Closing panel under a robot's cover, along its front and left side; a second one, turned half round, does the rear and right. 120 a year.

Datum: floor centre, x left, y rearward, z up.
- Cover's inner wall at z 74: x 272, y -397, corners cut 60 x 60 and rounded 18. It stands 2 mm clear of the scanners. If pushed in, it must meet this panel before a scanner.
- Scanners, 80 square, turned 45°, at (-217, -342) and (217, 342), with posts behind them, 36 wide and 42 to 46.8 mm from the scanners' centres.
- Wheel guards: |x| 130.7 to 230.8, |y| 112.7 to 281.3, with screw bosses 10 wide at x ±152 that reach y -290. Their ledges, underside at z 74.6, are fixed to this panel from above by M4 screws at (239, ±147) and (239, ±247).
- Base plate: top z 37.3, M4 threads at (±90, -265). Scanners look through the gap up to z 72; close its back between the guards.

On top: a camera bracket, M4 at (±67, -305 and -329), looking down at (0, -329) through 55 clear; lights 38 x 10 at (0, -385) and (260, 0), M4 screws 54 apart. About 0.5 kg in all.

The panel is an L in plan with walls hanging from it, which suits thin sheet: 2.28 mm mild steel, laser-cut, bent and powder coated.

Its flat part lies from z 72.3 to 74.6, just above the scanners' view. The outer edge follows the cover 1 mm inside it, so a push on the cover lands here. Scanners, posts and the guards' screw bosses get 1 mm of clearance too, the guards' walls 0.7.

Two flanges hang down to 0.5 mm above the base plate. The front one is 276 mm wide and the side one 252, so they lap the guards by 7 and 13 mm and leave no straight gap between them.

Two feet, 40 mm wide, are turned inward from the front flange and screwed to the base plate. The rest hangs from the guards.

Camera, lights and guards are all screwed from above, where no nut can be held below, so every M4 thread is a clinch nut. The nuts hang to z 70.3 and the screws' ends to z 68.9, up to 3.1 mm into the scanners' gap. Before the panel is made, the scanner's data sheet must show its beam below them; if it doesn't, the flat part and the guards' ledges go up 3.5 mm. The camera looks through a 58 mm hole.

The model, in CadQuery:

```python
"""Apron. Closes the shell's underside along the front and the left side, from one scanner to the other; the second is the same piece turned round.
Its two flanges close the slot between the wheel hoods."""

import math
import cadquery as cq

LENGTH = 800
WIDTH = 550
CORNER = 62
RIM_R = 20
WALL = 5
DRAFT, DRAFT_Z = 1.1, 190  # the shell's walls lean in, and have the full size at this height
WHEEL_D = 156.5
WHEELBASE = 394
AXLE_Z = WHEEL_D / 2
HOUSING_H = 66
RISER_T = 7.94
BASE_TOP = AXLE_Z - HOUSING_H / 2 - RISER_T
CAMERA_Y = 329
SCANNER_X = 217
SCANNER_Y = 342
SCANNER_W = 80
BRACKET_T, BRACKET_R = 2.28, 2.28
SCANNER_POST_T = 4.76
SCANNER_POST_X = 42
SCANNER_POST_W = 36
GANTRY_Y = 317
GANTRY_FEET = [(x, y) for x in (-67, 67) for y in (-12, 12)]
HOOD_R = 84
HOOD_EDGE_R = 12
HOOD_OUTER = 230.5
HOOD_BOSS_D = 10
HOOD_BOSS_L = 10
HOOD_SCREWS, HOOD_LEDGES = [(152, y) for y in (-HOOD_R - 4, HOOD_R + 4)], [(HOOD_OUTER + 8.5, y) for y in (-50, 50)]
APRON_Z, APRON_GAP = BASE_TOP + 35, 1  # its edge stops the shell's rim before that meets a scanner
APRON_TOP, APRON_X, APRON_Y = APRON_Z + BRACKET_T, HOOD_OUTER + APRON_GAP, WHEELBASE / 2 + HOOD_R + APRON_GAP
APRON_END_W, APRON_SIDE_W, APRON_FOOT_W, APRON_FOOT_L, APRON_CAMERA_HOLE = 276, 252, 40, 26, 58
APRON_FEET = [(x, 17 - APRON_Y) for x in (-90, 90)]
LIGHT_X, LIGHT_Y, LIGHT_PITCH, LIGHT_WINDOW = 260, 385, 54, (38, 10, 2)  # one on each side, shining on the lower plate's rim and the floor
CLEAR = {3: 3.4, 4: 4.5, 5: 5.5, 6: 6.6, 8: 9}  # ISO 273, medium
CLINCH_HOLE = 5.4
HALF_TURNS = [cq.Location((0, 0, 0), (0, 0, 1), angle) for angle in (0, 180)]


def sin(degrees):
    return math.sin(math.radians(degrees))


def cos(degrees):
    return math.cos(math.radians(degrees))


def lean(z):
    """How far the shell's wall stands inside the footprint at that height."""
    return (z - DRAFT_Z) * sin(DRAFT) / cos(DRAFT)


def moved(points, by):
    return [(x + by[0], y + by[1]) for x, y in points]


def both_ends(points):
    return [(s * x, s * y) for s in (1, -1) for x, y in points]


def in_plan(places, points):
    """Where the points of a pattern lie, seen from above, on each of the places."""
    return [(place * cq.Location((x, y, 0))).toTuple()[0][:2] for place in places for x, y in points]


SCANNER_PLACES = [turn * cq.Location((-SCANNER_X, -SCANNER_Y, APRON_TOP), (0, 0, 1), 45) for turn in HALF_TURNS]  # x points into the robot
LIGHT_PLACES = [cq.Location((0, -LIGHT_Y, APRON_TOP)), cq.Location((LIGHT_X, 0, APRON_TOP), (0, 0, 1), 90)]  # those of the front and left apron
HOODS = [cq.Location((0, y, BASE_TOP)) * turn for y in (-WHEELBASE / 2, WHEELBASE / 2) for turn in HALF_TURNS]  # x points out along the axle
LIGHT_SCREWS = [(-LIGHT_PITCH / 2, 0), (LIGHT_PITCH / 2, 0)]
APRON_NUTS = moved(GANTRY_FEET, (0, -GANTRY_Y)) + in_plan(LIGHT_PLACES, LIGHT_SCREWS) + in_plan(HOODS[::2], HOOD_LEDGES)


def folded(workplane, middle_line, thickness, radius):
    """The section of a sheet with one square bend, from the three points of its middle line."""
    start, corner, finish = [cq.Vector(x, y, 0) for x, y in middle_line]
    u, v = (start - corner).normalized(), (finish - corner).normalized()
    h, r = thickness / 2, radius + thickness / 2

    def at(point, along_u, along_v):
        p = point + u * along_u + v * along_v
        return p.x, p.y

    return (
        workplane.moveTo(*at(start, 0, -h))
        .lineTo(*at(corner, r, -h))
        .tangentArcPoint(at(corner, -h, r), relative=False)
        .lineTo(*at(finish, -h, 0))
        .lineTo(*at(finish, h, 0))
        .lineTo(*at(corner, h, r))
        .tangentArcPoint(at(corner, r, h), relative=False)
        .lineTo(*at(start, 0, h))
        .close()
    )


def plan(radius, inset, z, depth):
    """The footprint with its cut corners, as a plate from that height down."""
    return (
        cq.Workplane("XY", origin=(0, 0, z))
        .rect(WIDTH - 2 * inset, LENGTH - 2 * inset)
        .extrude(-depth)
        .edges("|Z")
        .chamfer(CORNER - inset * (2 - math.sqrt(2)))
        .edges("|Z")
        .fillet(radius - inset)
    )


def rounded(place, size, depth):
    """A rounded rectangle from (width, length, radius), as a tool body from the place down."""
    return cq.Workplane(cq.Plane(place)).rect(size[0], size[1]).extrude(-depth).edges("|Z").fillet(size[2])


t, bend = BRACKET_T, BRACKET_T + BRACKET_R
top, low, end, side, hem = APRON_Z + t / 2, BASE_TOP + t / 2, -APRON_Y - t / 2, APRON_X + t / 2, BASE_TOP + 0.5

sheet = plan(RIM_R + 1, WALL + lean(APRON_TOP) + APRON_GAP, APRON_TOP, t)
sheet = sheet.cut(rounded(cq.Location((0, 0, APRON_TOP)), (2 * APRON_X, 2 * APRON_Y, HOOD_EDGE_R + APRON_GAP), t))
for place in SCANNER_PLACES:
    post = (
        cq.Workplane(cq.Plane(place))
        .rect(2 * (SCANNER_POST_X + SCANNER_POST_T + APRON_GAP), SCANNER_POST_W + 2 * APRON_GAP)
        .extrude(-t)
    )
    sheet = sheet.cut(rounded(place, (SCANNER_W + 2 * APRON_GAP, SCANNER_W + 2 * APRON_GAP, 3), t)).cut(post)
sheet = (
    sheet.pushPoints(both_ends([(SCANNER_X, APRON_Y)]))
    .rect(2 * APRON_GAP, SCANNER_W / 2)
    .cutBlind(-t)
    .pushPoints(in_plan(HOODS, [(x, y - math.copysign(HOOD_BOSS_L / 2, y)) for x, y in HOOD_SCREWS]))
    .slot2D(HOOD_BOSS_L + HOOD_BOSS_D + 2 * APRON_GAP, HOOD_BOSS_D + 2 * APRON_GAP, 90)
    .cutBlind(-t)
    .pushPoints([(0, -APRON_Y)])
    .rect(APRON_END_W + 2 * t, 2 * (bend + t))
    .cutBlind(-t)
    .pushPoints([(APRON_X, 0)])
    .rect(2 * (bend + t), APRON_SIDE_W + 2 * t)
    .cutBlind(-t)
)

end_flange = folded(
    cq.Workplane("YZ"), [(end - 3 * bend, top), (end, top), (end, hem)], t, BRACKET_R
).extrude(APRON_END_W / 2, both=True)
side_flange = folded(
    cq.Workplane("XZ"), [(side + 3 * bend, top), (side, top), (side, hem)], t, BRACKET_R
).extrude(APRON_SIDE_W / 2, both=True)
apron = sheet.solids("<Y").union(end_flange).union(side_flange)

for x, _ in APRON_FEET:
    notch = cq.Workplane("XY", origin=(x, end, BASE_TOP)).box(
        APRON_FOOT_W + 2 * t, t, bend + t, centered=(True, True, False)
    )
    foot = folded(
        cq.Workplane("YZ", origin=(x, 0, 0)),
        [(end, low + 3 * bend), (end, low), (APRON_FOOT_L - APRON_Y, low)],
        t,
        BRACKET_R,
    ).extrude(APRON_FOOT_W / 2, both=True)
    apron = apron.cut(notch).union(foot)

for light in LIGHT_PLACES:
    apron = apron.cut(rounded(light, LIGHT_WINDOW, t))

for z, points, d in (
    (APRON_TOP, [(0, -CAMERA_Y)], APRON_CAMERA_HOLE),
    (APRON_TOP, APRON_NUTS, CLINCH_HOLE),
    (BASE_TOP + t, APRON_FEET, CLEAR[4]),
):
    apron = apron.cut(cq.Workplane("XY", origin=(0, 0, z)).pushPoints(points).circle(d / 2).extrude(-t))

result = apron
```
